- Carries a robot's elbow from its shoulder. Datum: axis 2 at x = 0, axis 3 parallel to it at x = 444; z runs along both, outward.
- At x = 0 it bolts to a torque ring 90 mm across, face at z = 112, with eight M5 threads on a 79 circle.
- At x = 444 the ring is 74 across, with the same face height and eight M4 threads on a 65 circle. On both circles one thread lies on the line between the axes.
- The neighbours' barrels, 125 across, end at z = 66. Keep 1 mm off them and enclose the gears that stand out of them, which are up to 110 across. A lip seal in each barrel's mouth, 119 across at its lip, runs on this part's end face.
- Two covers close the outer side at z = 156. Each has M3 screws 56 mm behind its axis, and at 100 (44 to each side) and 205 (41 to each side) ahead of it.
- A 4 mm cable bundle runs from ring to ring under the covers.
- Load: 265 N m peak in bending, in the plane of the arm's swing or sideways, and as much in torsion: when this part stands upright, the robot's vertical axis 1 turns all that lies beyond through it. Stiffness matters more than strength.
- 150 a year, indoors, with welding spatter.

Bending is mild: the section at the waist has a modulus of about 25,400 mm³ in the plane of the swing, so 265 N m gives 10 MPa. Sideways it has about 13,600 mm³, which gives about 20 MPa. Twist decides the shape. An open trough under a plastic cover would be soft, so a 5 mm deck just below the rim closes the beam into a box. A twist of 265 N m then puts about 8 MPa of shear in its walls. Two 24 mm windows in the deck hold the sand core and let it out.

I cast it in A356 in sand, parted at the rim. The beam narrows from 116 mm at the axes to 98 in the middle, with 5 mm walls and a 2 degree taper.

Each hub is a cup round the neighbour's gear. Its floor is 8 mm thick under the screws, and a machined pilot 5 mm deep centres it on the torque ring. The centre stays open for the cable, which then lies on the deck.

Bosses for the cover screws run down the walls to the floor. Two M4 threads in the flanks are kept for a cable holder, and closed by set screws.

The model, in build123d:

```python
"""Upper arm."""

from collections import namedtuple
from dataclasses import dataclass
from functools import cache
from math import dist
from build123d import *

UPPER_L = 444
WALL, GAP, STOCK, LEAD_IN, PLAY = 5, 1, 2.5, 0.5, 0.04  # cast wall, turning gap, machining stock, chamfer, pilot play
BIG_R = 62.5
BARREL_SEAM = 66
UPPER_IN = 112
UPPER_RIM = 156
UPPER_WAIST = 49
UPPER_ROOT = 58
HUB_WALL = 8
UPPER_DECK, CORE_WINDOW = UPPER_RIM - 2, 24  # the wall that closes the upper arm under its covers
GEAR_Z = 12
REAR_T = 7
RING_RELIEF = 1
ENCODER_ROOM = 19
HUB_GAP = 0.5
HUB_CLAMP = 5
TAIL_BEARING_W = 4
MAGNET_W = 3


@dataclass(frozen=True)
class Size:
    """One size of joint. Its z runs toward the output from the face that lies on the link."""

    name: str
    family: str  # the size whose shaft, bearings, encoders and board it takes
    ratio: int
    gear_d: int
    cup_l: int  # of a standard cup set, which is 44, 37 or 32.5 long over a catalogue cam's hub
    spline_t: int
    clamped_t: int  # circular spline and bearing flange
    cup_d: int
    roller_d: int
    inner_t: int
    bolt_pcd: int
    bolt_m: int
    bolts: int
    case_d: int
    stator_d: int
    gap_d: int
    stack: int
    journal: int
    bearing_d: int
    seal_d: int
    tube_d: int
    tube_bore: int
    tube_seal: tuple  # outside diameter and width
    tail_bearing: tuple  # bore and outside diameter
    hub_pcd: int
    hub_m: int
    hub_d: int
    hub_dowel: tuple  # diameter and length
    rim_bore: int
    rim_pcd: int
    rim_m: int
    radial_m: int
    dowel: tuple  # diameter, length, and how far it stands out of the torque ring
    ring_d: int
    ring_t: int
    brake_d: int
    brake_t: int
    board_d: int

    case_l = property(lambda s: s.stack + 17)
    pilot_d = property(lambda s: s.case_d + 1)
    spline_d = property(lambda s: s.cup_d + 7)  # pilots of the circular spline
    groove_d = property(lambda s: s.spline_d + 4)  # between those pilots and the screws
    nose_d = property(lambda s: s.journal - 1)
    post_r = property(lambda s: s.case_d / 2 - 3.5)
    post_l = property(lambda s: s.brake_t + ENCODER_ROOM)
    lead_r = property(lambda s: s.stator_d / 2 - 4)
    encoder_r = property(lambda s: s.journal / 2 + 5)
    spigot_d = property(lambda s: s.tube_d + 4)  # of the torque ring, on which bearing and cup are centred
    rear_spigot_d = property(lambda s: s.stator_d - 3 - PLAY)
    gauge_r = property(lambda s: s.hub_d / 2 - 2.5)
    flange_z = property(lambda s: GEAR_Z + s.clamped_t)
    cup_z = property(lambda s: GEAR_Z + s.cup_l)
    pad_z = property(lambda s: s.cup_z + s.inner_t)
    ring_z = property(lambda s: s.pad_z + RING_RELIEF)
    web_z = property(lambda s: s.ring_z + s.ring_t / 2)
    output_z = property(lambda s: s.ring_z + s.ring_t)
    rear_z = property(lambda s: -s.case_l - REAR_T)
    brake_z = property(lambda s: s.rear_z - s.brake_t)
    tail_z = property(lambda s: s.brake_z - HUB_GAP - HUB_CLAMP)  # front faces of the two encoder rings
    code_z = property(lambda s: s.tail_z - TAIL_BEARING_W - HUB_GAP)
    tube_z = property(lambda s: s.code_z - MAGNET_W - HUB_CLAMP + 1)
    board_z = property(lambda s: s.rear_z - s.post_l)


LARGE = Size(
    "large", "large", ratio=120, gear_d=110, cup_l=42, spline_t=10, clamped_t=19, cup_d=80, roller_d=70, inner_t=12,
    bolt_pcd=100, bolt_m=5, bolts=12, case_d=88, stator_d=76, gap_d=50, stack=26,
    journal=30, bearing_d=42, seal_d=37, tube_d=22, tube_bore=19, tube_seal=(28, 4), tail_bearing=(25, 32),
    hub_pcd=42, hub_m=6, hub_d=54, hub_dowel=(5, 24), rim_bore=68, rim_pcd=79, rim_m=5, radial_m=5, dowel=(6, 16, 6.5), ring_d=90, ring_t=12,
    brake_d=70, brake_t=16, board_d=100,
)
MIDDLE = Size(
    "middle", "large", ratio=120, gear_d=93, cup_l=34, spline_t=9, clamped_t=19, cup_d=62, roller_d=58, inner_t=12,
    bolt_pcd=83, bolt_m=4, bolts=12, case_d=72, stator_d=60, gap_d=43, stack=26,
    journal=30, bearing_d=42, seal_d=37, tube_d=22, tube_bore=19, tube_seal=(28, 4), tail_bearing=(25, 32),
    hub_pcd=35, hub_m=5, hub_d=44, hub_dowel=(4, 24), rim_bore=55, rim_pcd=65, rim_m=4, radial_m=0, dowel=(), ring_d=74, ring_t=12,
    brake_d=56, brake_t=16, board_d=100,
)
PITCH = {2: 0.4, 2.5: 0.45, 3: 0.5, 4: 0.7, 5: 0.8, 6: 1, 8: 1.25, 10: 1.5, 12: 1.75, 14: 2}
CLEAR = {2: 2.4, 2.5: 2.9, 3: 3.4, 4: 4.5, 5: 5.5, 6: 6.6, 8: 9, 10: 11, 12: 13, 14: 16}
X = Vector(1, 0, 0)
Z = Vector(0, 0, 1)
O = Vector()
CUT, KEEP = Mode.SUBTRACT, Mode.INTERSECT
SIDES = (-1, 1)
Bore = namedtuple("Bore", "at d depth kind thread thread_l pitch sink", defaults=("through", 0, 0, 0, 0))


def facing(origin, z_dir, x_dir):
    return Plane(origin=origin, x_dir=x_dir, z_dir=z_dir)


def circle_of(count, pcd, z=0, start=0):
    return [Rot(0, 0, start + k * 360 / count) * Pos(pcd / 2, 0, z) for k in range(count)]


def on(plane, places):
    return [plane.location * at for at in places]


def chamfered(points):
    """The corners of an outline, with each (u, v, -c) opened into a chamfer of c."""
    result = []
    for k, p in enumerate(points):
        if len(p) > 2 and p[2] < 0:
            for q in (points[k - 1], points[(k + 1) % len(points)]):
                share = -p[2] / dist(p[:2], q[:2])
                result.append((p[0] + (q[0] - p[0]) * share, p[1] + (q[1] - p[1]) * share))
        else:
            result.append(p)
    return result


def outline(points, plane=Plane.XY):
    """A sketch through corners (u, v); a third number is the corner's radius or, if negative, its chamfer."""
    points = chamfered(points)
    with BuildSketch(plane, mode=Mode.PRIVATE) as sketch:
        Polygon(*[p[:2] for p in points], align=None)
        for u, v, radius in (p for p in points if len(p) > 2):
            fillet(sketch.vertices().sort_by_distance((u, v, 0))[0], radius)
    return sketch.sketch


def oblong(u0, u1, v0, v1, radius=0):
    return [(u, v, radius) if radius else (u, v) for u, v in ((u0, v0), (u1, v0), (u1, v1), (u0, v1))]


def spin(profile, plane=Plane.XY, mode=Mode.ADD):
    """Revolves a profile of (radius, z) about a plane's normal."""
    section = facing(plane.origin, -plane.y_dir, plane.x_dir)
    revolve(outline(profile, section), Axis(plane.origin, plane.z_dir), mode=mode)


def ring(bore, outside, z0, z1):
    return oblong(bore / 2, outside / 2, z0, z1)


def plain(places, d, depth, kind="through"):
    """Holes that run through, are "blind", have a "flat" floor, or are "reamed" or "blind reamed"."""
    return [Bore(at, d, depth, kind) for at in places]


def tapped(places, m, length, kind="through", pitch=0):
    pitch = pitch or PITCH[m]
    return [Bore(at, round(m - pitch + 0.01, 1), length + 3 * pitch * (kind == "blind"), kind, m, length, pitch) for at in places]


def drill(bores):
    """Cuts a table of holes; each place is a hole's mouth, with z pointing out of it."""
    cutters = []
    for b in bores:
        r, over = b.d / 2, 1 if b.sink else 0.3
        profile = [(0, over), (0, -b.depth - 0.3 * b.d * ("blind" in b.kind)), (r, -b.depth), (r, over)]
        if b.thread:
            profile[2 + (b.kind == "blind"):] = [(r, -b.thread_l)] * (b.kind == "blind") + [(b.thread / 2, -b.thread_l), (b.thread / 2, over)]
        if b.sink:
            profile[3:] = [(r, r - b.sink / 2), (b.sink / 2, 0), (b.sink / 2, over)]
        cutters.append(b.at * revolve(outline(profile, Plane.XZ), Axis.Z, mode=Mode.PRIVATE))
    add(cutters, mode=CUT)


UPPER_HUBS = [(LARGE, facing(O, Z, -X)), (MIDDLE, facing(X * UPPER_L, Z, X))]
UPPER_FACE = BARREL_SEAM + GAP
UPPER_COVERS = [Pos(0, 0, UPPER_RIM), Pos(UPPER_L, 0, UPPER_RIM) * Rot(0, 0, 180)]
UPPER_COVER_SCREWS = [Pos(-56, 0) * Rot(0, 0, 180), *[Pos(x, k * y) * Rot(0, 0, k * 90) for x, y in ((100, 44), (205, 41)) for k in SIDES]]
UPPER_FLANK_SCREWS = [Pos(110, k * 50.7, 140) * Rot(-k * 90, 0, 0) for k in SIDES]  # they blank the threads for a cable holder
UPPER_FLANK_HOLES = tapped(UPPER_FLANK_SCREWS, 4, WALL + 0.5)
UPPER_HOLES = [
    *[b for s, hub in UPPER_HUBS for b in plain(on(hub, circle_of(8, s.rim_pcd, UPPER_IN + HUB_WALL)), CLEAR[s.rim_m], HUB_WALL)],
    *tapped([cover * at for cover in UPPER_COVERS for at in UPPER_COVER_SCREWS], 3, 8, "blind"),
]


def waist(inset, z=0):
    """The waisted strip between the two hubs."""
    root, middle = UPPER_ROOT - inset, UPPER_WAIST - inset
    with BuildSketch(Plane.XY.offset(z), mode=Mode.PRIVATE) as strip:
        with BuildLine():
            for k in SIDES:
                ThreePointArc((0, k * root), (UPPER_L / 2, k * middle), (UPPER_L, k * root))
            for x in (0, UPPER_L):
                Line((x, -root), (x, root))
        make_face()
    return strip.sketch


def upper_beam(inset):
    with BuildPart() as beam:
        extrude(waist(inset, UPPER_RIM), UPPER_IN + inset - UPPER_RIM, taper=2)
        fillet(beam.edges().group_by(Axis.Z)[0].sort_by(SortBy.LENGTH)[-2:], 26 - inset)
    return beam.part


@cache
def upper_arm_skin():
    with BuildPart() as skin:
        add(upper_beam(0))
        for _, hub in UPPER_HUBS:
            spin([(0, UPPER_FACE - STOCK), (BIG_R, UPPER_FACE - STOCK), (BIG_R + 2, UPPER_RIM), (0, UPPER_RIM)], hub)
        fillet([e for e in skin.edges() if UPPER_IN - 1 < e.center().Z < UPPER_RIM - 1 and e.length < 150 and 0 < e.center().X < UPPER_L], 11)
    return skin.part


@cache
def upper_arm_casting():
    floor = UPPER_IN + HUB_WALL + STOCK
    with BuildPart() as casting:
        add(upper_arm_skin())
        with BuildPart(mode=CUT) as room:
            # a deck closes the beam into a box, for stiffness in torsion; the core is held through its windows
            add(upper_beam(WALL))
            with BuildSketch(Plane((UPPER_L / 2, 0, UPPER_DECK))):
                Rectangle(UPPER_L, 2 * BIG_R)
                with GridLocations(UPPER_L / 4, 0, 2, 1):
                    Circle(CORE_WINDOW / 2, mode=CUT)
            extrude(amount=-WALL, mode=CUT)
            fillet([e for e in room.edges() if e.length > UPPER_L / 2 and abs(e.center().Z - UPPER_DECK + WALL) < 0.1], 3)
            for _, hub in UPPER_HUBS:
                spin([(0, UPPER_IN + 4), (BIG_R - 4.5, UPPER_IN + 4, 4), (BIG_R - 3, UPPER_RIM), (0, UPPER_RIM)], hub)
        for s, hub in UPPER_HUBS:
            # a pad for the screws, the cup round the gear, and the cable's way through both
            r, way = s.ring_d / 2, s.rim_bore / 2 - 3
            spin([(0, UPPER_IN), (r + 4, UPPER_IN), (r + 1, floor), (0, floor)], hub)
            spin([(0, UPPER_FACE - STOCK), (BIG_R - 4.5, UPPER_FACE - STOCK), (BIG_R - 6, UPPER_IN - 5, 4), (r - STOCK, UPPER_IN - 5),
                  (r - 3, UPPER_IN - STOCK), (way, UPPER_IN - STOCK), (way - 0.5, floor), (0, floor)], hub, CUT)
        with BuildPart():
            # screw bosses
            with BuildSketch(*[cover * at for cover in UPPER_COVERS for at in UPPER_COVER_SCREWS]):
                SlotCenterPoint((6, 0), (0, 0), 7.6)
            extrude(amount=UPPER_IN + 2 - UPPER_RIM, taper=-1.2)
            with BuildPart(mode=KEEP):
                add(upper_beam(2))
                for _, hub in UPPER_HUBS:
                    spin(ring(0, 2 * BIG_R, UPPER_IN, UPPER_RIM), hub)
    return casting.part


with BuildPart() as arm:
    add(upper_arm_casting())
    for s, hub in UPPER_HUBS:
        r = s.ring_d / 2
        spin(ring(0, 2 * BIG_R + 6, UPPER_FACE - STOCK, UPPER_FACE), hub, CUT)
        spin([(0, UPPER_IN - 5), (r + LEAD_IN, UPPER_IN - 5), (r, UPPER_IN - 5 + LEAD_IN), (r, UPPER_IN), (0, UPPER_IN)], hub, CUT)
        spin(ring(0, s.ring_d + 8, UPPER_IN + HUB_WALL, UPPER_IN + HUB_WALL + STOCK), hub, CUT)
    drill(UPPER_HOLES + UPPER_FLANK_HOLES)

result = arm.part
```
